The most heavily loaded pinion in a small servo turns the output gear and is itself turned by a wheel fixed near its top. Heights are in mm from the 3 mm collar on which it rests.

- Axle: a fixed pin, 2 across (h5), hardened.
- Output gear: 33 teeth, module 0.4, 20 deg, shift -0.5, axis 8.8 away, face 0 to 4.5. Ratio 3 : 1.
- Wheel to be carried: 2.1 thick, from 4.8 to 6.9, so that it clears the output gear. Its hole will be cut to suit this part.
- A bush limits lift at 7.0.
- A neighbouring gear leaves a radius of 4.2 below the wheel.
- Stall: 0.75 N m from the wheel, 312 N at the output teeth; 433 rpm unloaded; greased.

The yearly need is 1,500.

Ratio and centre distance call for 11 teeth at module 0.4. They would undercut below a shift of 0.36, so I use +0.5, which also thickens the roots. With 312 N on 4.5 mm of face and a form factor of 0.24, root stress is about 720 MPa. That needs hardened steel: stainless 420 at 55 HRC.

The teeth run the full 6.9 mm, so one hobbing pass cuts them all. The lower 4.8 mm keeps the full 5.5 mm tip. The top 2.1 mm is turned down to 4.92 mm, which leaves a ledge for the wheel to sit on and short teeth that it drives by their flanks. No key or weld is needed.

The root circle is 3.8 mm and the bore 2.02 mm, which leaves 0.89 mm of wall. The bore is reamed 0.02 mm over the pin, since pressing the wheel on closes it slightly.

The model, in build123d:

```python
"""Third pinion."""

import math
from collections import namedtuple
from build123d import *

shift = 0.5
pressure_angle = 20
backlash = 0.02
Gear = namedtuple("Gear", "module teeth shift tip_d backlash", defaults=[backlash])
last_pinion = Gear(0.4, 11, shift, 5.5)
third_wheel_z = (6.6, 8.7)
output_wheel_z = (1.8, 6.3)
Pin = namedtuple("Pin", "d length bush_d shim_d")
middle_pin = Pin(2, 12.7, 3.5, 4.5)
bore_play = 0.02
Stub = namedtuple("Stub", "minor_d major_d")
last_stub = Stub(4.1, 4.9)
stub_press = 0.02
Pinion = namedtuple("Pinion", "gear stub pin play teeth_z stub_z collar_h")
third_pinion = Pinion(last_pinion, last_stub, middle_pin, bore_play, (output_wheel_z[0], third_wheel_z[0]), third_wheel_z, 0)
collar_d = 3
BASE = (Align.CENTER, Align.CENTER, Align.MIN)


def polar(r, angle):
    return r * math.cos(angle), r * math.sin(angle)


def span(levels):
    return levels[1] - levels[0]


def flank(gear, tip_d):
    """Radius and half the tooth's angle at five points of the involute, from the base circle out."""
    alpha, pitch_r = math.radians(pressure_angle), gear.module * gear.teeth / 2
    base_r = pitch_r * math.cos(alpha)
    thickness = gear.module * (math.pi / 2 + 2 * gear.shift * math.tan(alpha)) - gear.backlash
    at_base = thickness / (2 * pitch_r) + math.tan(alpha) - alpha
    rolls = [math.sqrt(((tip_d / 2 / base_r) ** 2 - 1) * k / 4) for k in range(5)]
    return [(base_r * math.hypot(1, t), at_base - t + math.atan(t)) for t in rolls]


def root_d(gear):
    return gear.module * (gear.teeth - 2.5 + 2 * gear.shift)


def gear_outline(gear, tip_d=None):
    """Involute teeth with round roots; the first tooth points along +x."""
    tip_d, pitch = tip_d or gear.tip_d, 2 * math.pi / gear.teeth
    side = flank(gear, tip_d)
    rising, falling = [polar(r, -half) for r, half in side], [polar(r, half) for r, half in reversed(side)]
    with BuildLine() as tooth:
        Spline(*rising)
        ThreePointArc(rising[-1], (tip_d / 2, 0), falling[0])
        Spline(*falling)
        ThreePointArc(falling[-1], polar(root_d(gear) / 2, pitch / 2), polar(side[0][0], pitch - side[0][1]))
    with BuildSketch() as outline:
        make_face([edge.rotate(Axis.Z, 360 * k / gear.teeth) for k in range(gear.teeth) for edge in tooth.edges()])
    return outline.sketch


def pinion_foot(pinion):
    """The level of a pinion's lower face, which is its origin."""
    return min(*pinion.teeth_z, *pinion.stub_z)


def pinion_length(pinion):
    return span(pinion.teeth_z) + span(pinion.stub_z) + pinion.collar_h


pinion = third_pinion

teeth = gear_outline(pinion.gear)
with BuildPart() as body:
    extrude(teeth, amount=span(pinion.teeth_z) + span(pinion.stub_z))
    with BuildSketch(Plane.XY.offset(pinion.stub_z[0] - pinion_foot(pinion))):
        Circle(pinion.gear.tip_d)
        Circle((pinion.stub.major_d + stub_press) / 2, mode=Mode.SUBTRACT)
    extrude(amount=span(pinion.stub_z), mode=Mode.SUBTRACT)
    Cylinder(collar_d / 2, pinion_length(pinion), align=BASE)
    Hole((pinion.pin.d + pinion.play) / 2)

result = body.part
```
